This plate closes a vibrating feeder's housing and holds the guides of the four rods that lift its tray. Positions are from the middle.

- Rod guides: 19.97 mm spigots from below at ±82, ±172, each with a 44 mm flange and two M4 screws 35 mm apart across the width. The rods must run parallel and free.
- A spring pushes each guide upward with up to 136 N.
- Walls, M4 countersunk from above: ±100, ±219 and ±125, ±185. Outside they measure 258 × 454 mm.
- A backlight board on M3 standoffs: ±89, ±123; ±89, 0; and −22, 149. Its lead comes up at 0, 176 through a 14 mm bush.
- The tray's skirt hangs round the plate, 269 × 463 mm inside, and needs 3 mm of air.
- Indoors, two shifts; 240 a year.

The rods stay free only if their guides stand where the coils below them do, so the four guide holes are what matters. The plate is laser-cut from 6 mm 6061. Those holes are then reamed to 20 mm in one jig, which leaves the spigots 0.03 mm of play.

A guide's 136 N acts 43 mm from the nearest row of wall screws. Even over a strip no wider than the flange, less the 20 mm hole in it, that is 136 × 43 / ((44 − 20) × 6² / 6) = 41 MPa, and 6061-T6 yields at about 240. The 6 mm also takes the M4 countersinks, 2.2 mm deep, so the wall screws' heads lie flush.

At 261 × 454 mm the plate laps the side walls by 1.5 mm, is flush with the ends, and keeps 4 mm from the skirt. The standoffs screw straight into it.

CAD program (FreeCAD, mm):

```python
"""Feeder top."""

import math
import FreeCAD as App
import Part
from FreeCAD import Vector

CLEAR = {3: 3.4, 4: 4.5, 5: 5.5, 6: 6.6, 8: 9}
LEAD_HOLE = 14
FEEDER_BODY = (258, 454)
FEEDER_END_T = 16
FEEDER_SIDE_T = 8
FEEDER_TOP_T = 6
COILS = (164, 344)
GUIDE_D = 20
GUIDE_PCD = 35
LIGHT_BOARD = (256, 324)
LIGHT_PLUG = (0, 149)
SIDES = (-1, 1)


def corners(width, length, x=0, y=0):
    return [(x + i * width / 2, y + j * length / 2) for i in SIDES for j in SIDES]


def circle(diameter, count, start=0, x=0, y=0):
    turns = [math.radians(start + 360 * k / count) for k in range(count)]
    return [(x + diameter / 2 * math.cos(t), y + diameter / 2 * math.sin(t)) for t in turns]


def slab(width, length, radius, low, high):
    box = Part.makeBox(width, length, high - low, Vector(-width / 2, -length / 2, low))
    upright = [e for e in box.Edges if abs(e.BoundBox.ZLength - (high - low)) < 0.001]
    return box.makeFillet(radius, upright)


def drill(shape, spots, z, diameter, depth):
    return shape.cut([Part.makeCylinder(diameter / 2, depth, Vector(x, y, z - depth)) for x, y in spots])


def countersink(shape, spots, z, size, depth):
    shape = drill(shape, spots, z, CLEAR[size], depth)
    head = 1.12 * size
    return shape.cut([Part.makeCone(0, head, head, Vector(x, y, z - head)) for x, y in spots])


END_WALL_Y, SIDE_WALL_X = (FEEDER_BODY[1] - FEEDER_END_T) / 2, (FEEDER_BODY[0] - FEEDER_SIDE_T) / 2
END_WALL_SCREW, SIDE_WALL_SCREW = 100, 185
WALL_SCREWS = corners(2 * END_WALL_SCREW, 2 * END_WALL_Y) + corners(2 * SIDE_WALL_X, 2 * SIDE_WALL_SCREW)
GUIDE_SCREWS = [spot for x, y in corners(*COILS) for spot in circle(GUIDE_PCD, 2, x=x, y=y)]
LIGHT_LEAD_Y = LIGHT_BOARD[1] / 2 + 14
BACKLIGHT_SCREWS = corners(178, 246) + circle(178, 2) + [(-22, LIGHT_PLUG[1])]

t = FEEDER_TOP_T
top = slab(FEEDER_BODY[0] + 3, FEEDER_BODY[1], 5, 0, t)
top = countersink(top, WALL_SCREWS, t, 4, t)
top = drill(top, corners(*COILS), t, GUIDE_D, t)
top = drill(top, GUIDE_SCREWS, t, CLEAR[4], t)
top = drill(top, BACKLIGHT_SCREWS, t, 3, t)
top = drill(top, [(0, LIGHT_LEAD_Y)], t, LEAD_HOLE, t)

result = top
Part.show(result)
```
